- Holds two cheese knives under one leaf of a folding picnic table, both in use and while the table is carried.
- Datum: the leaf's underside and its seam edge, which points up when the table is carried.
- The leaf is 10 mm thick and reaches 122.5 mm from the seam. Its grain runs along the seam.
- Bars under the leaf leave 102 mm between them.
- A glass hole in the middle of the leaf begins 92.5 mm from the seam and must stay free.
- Folded, the other leaf lies 22 mm from this one.
- Knives: up to 120 mm long and 50 g; blades of hardened stainless, up to 60 mm long and about 1 mm thick; handles up to 60 mm long and 15 mm across. They lie handle toward the seam, with the handle's front end 60 mm from it.
- Shaking: three times the knife's weight.
- Crumbs, damp and wiping; no blade edge may meet metal.
- 20,000 a year.

Hardened stainless is magnetic, so hidden magnets can hold the blades and leave a plain wooden face to wipe. The rack is a length of planed acacia slat, glued to the leaf with the grains parallel so that both move together.

It is 7 mm thick. A 15 mm handle puts the middle of its blade 7.5 mm from the leaf, so a 1 mm blade lies flat on the rack. At 96 mm long it clears the bars by 3 mm at each end, and its 44 mm width overlaps the handles by 14 mm and stops 2.5 mm short of the glass hole.

Each knife gets a notch 16 mm wide and 14 mm deep. The handle's front end sits in it, which stops the knife from sliding down or sideways, so the magnet has to keep the blade against the wood and, by friction, stop it from sliding up.

The magnets are 15 × 4 mm, in 15.2 mm pockets 5 mm deep. That leaves 2 mm of wood over them, and the leaf closes the back. I estimate a pull of 10 N, which needs testing. A shaken knife pulls with 1.5 N, but nearer the seam than the magnet, so leverage raises that to about 4 N. Pockets and notches are all routed from the back in one set-up.

CAD program (CadQuery, mm):

```python
"""Knife rack. Back on z = 0, against the leaf's underside. y = 0 is 68 mm from the leaf's seam edge, and +Y points away from it.
The magnets go in from the back, and the leaf shuts them in."""

import cadquery as cq

RACK_L = 96
RACK_W = 44
RACK_T = 7
KNIFE_X, NOTCH_W, NOTCH_L, NOTCH_R = 30, 16, 14, 3.5
MAGNET_D = 15
MAGNET_Y = 4
MAGNET_COVER = 2
GLUE_FIT = 0.2
SLAT_R = 1  # eased long edges
MAGNET_HOLE = MAGNET_D + GLUE_FIT
MAGNET_DEPTH = RACK_T - MAGNET_COVER
SIDES = (-1, 1)
MAGNETS = [(side * KNIFE_X, MAGNET_Y) for side in SIDES]

notches = (
    cq.Workplane("XY")
    .pushPoints([(side * KNIFE_X, -RACK_W / 2) for side in SIDES])
    .rect(NOTCH_W, 2 * NOTCH_L)
    .extrude(-RACK_T)
    .edges("|Z")
    .fillet(NOTCH_R)
)

rack = (
    cq.Workplane("XY", origin=(0, 0, -RACK_T / 2))
    .box(RACK_L, RACK_W, RACK_T)
    .edges("|X")
    .fillet(SLAT_R)
    .cut(notches)
    .faces(">Z")
    .workplane(origin=(0, 0, 0))
    .pushPoints(MAGNETS)
    .hole(MAGNET_HOLE, MAGNET_DEPTH)
)

result = rack
```
